Please design the face of our hopping toy robot: two unequal tin cans as eyes, looking forward, strapped together. The child plugs it on, and it doesn't move afterwards.

Measure from the top of the plinth on which the neck stands, 0.6 mm above the torso's flat top, on the torso's centre plane, at the line of the legs. The plinth is 14.4 mm wide, from 4.8 mm in front of the line to 7.4 mm behind it. A spigot stands 12 mm high there, 17.4 mm wide, from 2.6 mm in front of the line to 2.4 mm behind it. Its front and back faces taper by 0.6° each from the centre plane toward both sides. Behind the spigot is a springy blade 7 mm wide. Its back face lies 5.3 mm behind the line, with a barb out to 5.95 mm whose sloping underside starts 9.7 mm up. It should hold to about 25 N.

Keep clear of the leg tops. In the crouch they rise to 21.8 mm above the plinth, from 14.7 mm outward on each side and up to 8 mm before and behind the line.

The toy falls from tables, 0.75 m, often onto its face. We need 100,000 a year.

ABS takes knocks and moulds with a clean surface, and at this volume the whole face can be one injection moulding.

The cans are 22.2 mm across and 29.5 long, and 16.4 across and 23.1 long. The big one ends 8.5 mm ahead of the leg line, so it passes in front of the leg tops. Both are cored from below to walls of about 1.7 mm. The hollows open along the mould's pull, and only the flat eyes and the latch window need slides.

The neck is a hollow box 22.2 mm wide, between the legs. Ribs inside it press near the spigot's top with about 0.04 mm of interference, which stops rattling without a tight fit all round. The four at front and back reach 0.05 mm further in to allow for the spigot's taper, which would otherwise leave them about 0.01 mm clear. A window 7.8 mm wide in its back wall takes the barb.

A 2.4 mm web carries the cans from the neck. Because a thin web is weak sideways, a second one stands 6.6 mm beside it, toward the heavier can. Whether that survives the falls has to be tested.

The model, in CadQuery:

```python
"""Head. Origin: the ankle, 92.6 mm (NECK_BASE) below the plinth's top from which the brief measures; x across, y to the back, z up the leg."""

import math
import cadquery as cq

DRAFT = 0.6
WALL = 2
GRIP = 0.04  # interference of each rib on the spigot, against rattling
CASE_TOP = 92
PLINTH_H = 0.6
SPIGOT_H = 12
LATCH_X = 3.5
LATCH_Y = (3.6, 5.3)
LATCH_L = 9.7
NECK_X, NECK_Y, NECK_TOP, NECK_R = 11.1, (-5, 7.6), 109.4, 3
NECK_BASE = CASE_TOP + PLINTH_H
SPIGOT_X, SPIGOT_Y = NECK_X - 2.4, (NECK_Y[0] + 2.4, LATCH_Y[0] - 1.2)
EYE_Z, EYE_Y = 119.8, -38
BIG_CAN = dict(x=-12.4, r=10.1, back=-9, ribs=(-24.15, -22.05), grooves=[-34.6, *(-31.6 + 1.25 * k for k in range(6)), *(-18 + 1.1 * k for k in range(5)), -11.6])
SMALL_CAN = dict(x=9.6, r=7.2, back=-15.4, ribs=(-24.15, -22.3, -19.9, -18.4), grooves=[-35.2, *(-33.6 + 0.9 * k for k in range(10)), -17.7])
CAN_WALL, CAN_LIP, CAN_REAR_LIP, CAN_END, CAN_SKIRT = 1.7, 1, 0.6, 1.5, 2.3
EYE_WALL = 2.1
STRAP_Y, STRAP_T, BRIDGE_H, BRIDGE_BLEND = (-24, -18.8), 0.6, 5, 3
STALK_T, STALK_FOOT, STALK_EDGE = 2.4, 101.4, 0.9
BRACE_X, BRACE_FOOT = -6.6, 106
LATCH_Z = NECK_BASE + LATCH_L
NECK_PARTING = NECK_TOP - 1
STALK_PARTING = [(NECK_Y[0] - 0.3, NECK_PARTING), (-7.8, EYE_Z)]


def taper(length):
    return length * math.tan(math.radians(DRAFT))


def along_x(corners, start, end):
    return cq.Workplane("YZ", origin=(start, 0, 0)).polyline(corners).close().extrude(end - start)


def along_z(x0, x1, y0, y1, start, end, r=0):
    """A plate drawn out from start to end; it shrinks by the draft angle on the way."""
    width, depth = abs(x1 - x0), abs(y1 - y0)
    outline = cq.Workplane("XY", origin=((x0 + x1) / 2, (y0 + y1) / 2, start))
    if r:
        outline = outline.placeSketch(cq.Sketch().rect(width, depth).vertices().fillet(r))
    else:
        outline = outline.rect(width, depth)
    return outline.extrude(end - start, taper=DRAFT)


def can_body(can):
    """A ribbed tin can with rolled rims and the strap round it."""
    r, back, lip, rim = can["r"], can["back"], can["r"] + CAN_LIP, can["r"] + CAN_REAR_LIP
    strap = [(r, STRAP_Y[0] - 0.1), (r + STRAP_T, STRAP_Y[0]), (r + STRAP_T, STRAP_Y[1]), (r, STRAP_Y[1] + 0.1)]
    grooves = [p for y in can["grooves"] for p in ((r, y - 0.25), (r - 0.25, y), (r, y + 0.25))]
    front, rear = (r, EYE_Y + CAN_END), (r, back - CAN_END)
    return (
        cq.Workplane("ZY", origin=(can["x"], 0, EYE_Z))
        .polyline([(rim - 0.6, back), (0, back + 0.5), (0, EYE_Y), (lip - 0.6, EYE_Y)])
        .threePointArc((lip, EYE_Y + 0.6), (lip - 0.5, EYE_Y + 1.2))
        .polyline([front, *sorted(strap + grooves, key=lambda p: p[1]), rear, (rim - 0.4, back - 1.2)], includeCurrent=True)
        .threePointArc((rim, back - 0.6), (rim - 0.6, back))
        .close()
        .revolve(360, (0, 0, 0), (0, 1, 0))
    )


def can_hollows():
    """The cans are cored from below, between their ends and the ribs under the strap."""
    hollows = []
    for can in (BIG_CAN, SMALL_CAN):
        x, r, out = can["x"], can["r"] - CAN_WALL, 1 if can["x"] > 0 else -1
        low, eave, far = EYE_Z - 13, EYE_Z + CAN_SKIRT, x + out * (r + 5)
        skirt = [(out * 0.1, low), (far, low), (far, EYE_Z - CAN_SKIRT), (x + out * (r + 0.1), EYE_Z - CAN_SKIRT), (x + out * (r - 0.05), EYE_Z), (x, eave), (out * 0.1, eave)]
        faces = [EYE_Y + EYE_WALL, *can["ribs"], can["back"] - CAN_END - 0.1]
        for y0, y1 in zip(faces[::2], faces[1::2]):
            length = y1 - y0 + 2
            arch = (
                cq.Workplane("XZ", origin=(0, y1 + 1, 0))
                .moveTo(x, EYE_Z).circle(r).extrude(length)
                .polyline(skirt).close().extrude(length)
            )
            hollows.append(arch.intersect(along_z(-30, 30, y0 - 0.2, y1 + 0.2, low, EYE_Z + r + 1)))
        if can is BIG_CAN:  # the brace runs on inside
            hollows[-1] = hollows[-1].cut(along_z(BRACE_X - 1, BRACE_X + 1, -30, 0, EYE_Z + r + 1, EYE_Z - 5))
    return hollows


def neck_room():
    return along_z(-NECK_X + WALL, NECK_X - WALL, NECK_Y[0] + WALL, NECK_Y[1] - WALL, NECK_BASE, NECK_TOP - WALL, NECK_R - WALL)


def latch_window():
    """In the back of the neck"""
    return (
        cq.Workplane("XZ", origin=(0, NECK_Y[1] + 20, LATCH_Z + 1.5))
        .rect(2 * (LATCH_X + 0.4), 3)
        .extrude(20 + WALL + 0.2)
    )


def make_head():
    """Two tin cans for eyes, strapped together, on a stalk and a hollow neck."""
    neck = (-NECK_X, NECK_X, *NECK_Y)
    stalk = [(NECK_Y[0] + 0.5, STALK_FOOT), (NECK_Y[0] + 0.5, NECK_TOP - 0.5), (NECK_Y[1] - 1, NECK_TOP - 0.5), (NECK_Y[1] - 1, NECK_TOP + 0.4),
             (BIG_CAN["back"], EYE_Z + 3), (STRAP_Y[0] + 0.5, EYE_Z + 3), (STRAP_Y[0] + 0.5, EYE_Z - 2.3)]
    brace = [(NECK_Y[0] + 0.5, BRACE_FOOT), (NECK_Y[0] + 0.5, NECK_TOP - 0.5), (3, NECK_TOP - 0.5), (3, NECK_TOP + 0.4),
             (BIG_CAN["back"] - 0.3, EYE_Z + 1.5), (BIG_CAN["back"] - 0.3, EYE_Z - 8)]
    slab = (-STALK_T / 2, STALK_T / 2, -30, 30)
    (y0, z0), (y1, z1) = STALK_PARTING
    behind = along_x([(y0, z0), (20, z0), (20, z1), (y1, z1)], -5, 5)
    spread = STALK_T / 2 + taper(z1 - z0)
    strap_w = STRAP_Y[1] - STRAP_Y[0]
    saddle = (
        cq.Workplane("XZ", origin=(0, STRAP_Y[1], 0))
        .moveTo(BIG_CAN["x"], EYE_Z).circle(BIG_CAN["r"] + STRAP_T - 0.05)
        .moveTo(SMALL_CAN["x"], EYE_Z).circle(SMALL_CAN["r"] + STRAP_T - 0.05)
        .extrude(strap_w)
        .moveTo((BIG_CAN["x"] + SMALL_CAN["x"]) / 2, EYE_Z + (BRIDGE_H - 1) / 2)
        .rect(SMALL_CAN["x"] - BIG_CAN["x"], BRIDGE_H + 1)
        .extrude(strap_w)
        .edges("|Y").edges(">Z").fillet(BRIDGE_BLEND)
    )

    head = can_body(BIG_CAN).union(can_body(SMALL_CAN))
    bridge = (BIG_CAN["x"] + 6, SMALL_CAN["x"] - 3.5, STRAP_Y[0] + 0.05, STRAP_Y[1] - 0.05)
    head = head.union(along_z(*bridge, EYE_Z, EYE_Z + 2 * BRIDGE_H).intersect(saddle))
    head = head.union(along_z(*bridge, EYE_Z, EYE_Z - 3))
    for hollow in can_hollows():
        head = head.cut(hollow)
    head = head.union(along_z(*neck, NECK_PARTING, NECK_BASE, NECK_R))
    head = head.union(along_z(*neck, NECK_PARTING, NECK_TOP, NECK_R).faces(">Z").edges().fillet(0.9))
    web = (
        along_z(*slab, EYE_Z, STALK_FOOT - 1)
        .union(along_z(*slab, EYE_Z, EYE_Z + 4))
        .union(along_z(-spread, spread, -30, 30, z0, z1).intersect(behind))
    )
    fin = web.intersect(along_x(stalk, -5, 5))
    # the long edges of the keel, which faces forward and down
    head = head.union(fin.faces("<(0,16,19)").edges("not |X").fillet(STALK_EDGE))
    head = head.union(web.intersect(along_x(brace, -5, 5)).translate((BRACE_X, 0, 0)))  # a second web takes knocks from the side
    for can in (BIG_CAN, SMALL_CAN):  # ties from the rear rims to the stalk
        tie = (0, can["x"] * 0.4, can["back"] - 1.2, can["back"] - 0.1)
        head = head.union(along_z(*tie, EYE_Z, EYE_Z + 3)).union(along_z(*tie, EYE_Z, EYE_Z - 3))
    head = head.cut(neck_room())
    # Ribs that grip the torso's spigot
    middle, root = sum(SPIGOT_Y) / 2, NECK_TOP - 1
    bite = GRIP + taper(root - NECK_BASE - SPIGOT_H + 1)
    ribs = [(way * (SPIGOT_X - bite), way * (NECK_X - 1), middle + y - 0.7, middle + y + 0.7) for way in (1, -1) for y in (-1.3, 1.3)]
    bite += taper(LATCH_X + 2 - 0.7)  # the spigot's front and back have tapered this much at the ribs' inner edges
    ribs += [(x - 0.7, x + 0.7, y, wall) for x in (-LATCH_X - 2, LATCH_X + 2) for y, wall in ((SPIGOT_Y[0] + bite, NECK_Y[0] + 1), (SPIGOT_Y[1] - bite, NECK_Y[1] - 1))]
    for rib in ribs:
        head = head.union(along_z(*rib, root, NECK_BASE + 1))
    return head.cut(latch_window())


result = make_head()
```
